- Warns people near an insect trap that its lit panel gives off ultraviolet light.
- It must be recognised as a warning from 4 m away.
- It goes on the flat, painted back of a control box, on the same side as the panel. The face is 180 mm high, with 370 mm clear between two posts.
- Damp greenhouse air, and wiping with a cloth.
- One on each machine, three machines a year.

People know a warning by its yellow triangle before they read anything, so the shape does the first part of the work. I make it equilateral, with 150 mm sides before rounding. With its 6 mm corner radii it measures about 141 × 124 mm, which fits the 180 mm face with room above and below. From 4 m its height still fills 1.8° of view.

Self-adhesive yellow PET film suits a flat painted face: it needs no holes in the box and stands damp and wiping. The film is 0.5 mm thick. The rounded corners give a cloth no sharp point to lift. For three pieces a year the laser cuts the outline directly, with no cutting die. This is the blank; the black border and the black symbol for optical radiation (ISO 7010 W027) have still to be printed on it. The trefoil would be wrong here, as it warns of ionising radiation.

The model, in CadQuery:

```python
"""UV sign."""

import math
import cadquery as cq

UV_SIGN = 150
SIGN_T = 0.5

side = UV_SIGN

outline = (
    cq.Sketch()
    .polygon([(-side / 2, 0), (side / 2, 0), (0, side * math.sqrt(3) / 2), (-side / 2, 0)])
    .vertices()
    .fillet(side / 25)
)

sign = cq.Workplane("XY").placeSketch(outline).extrude(SIGN_T)

result = sign
```
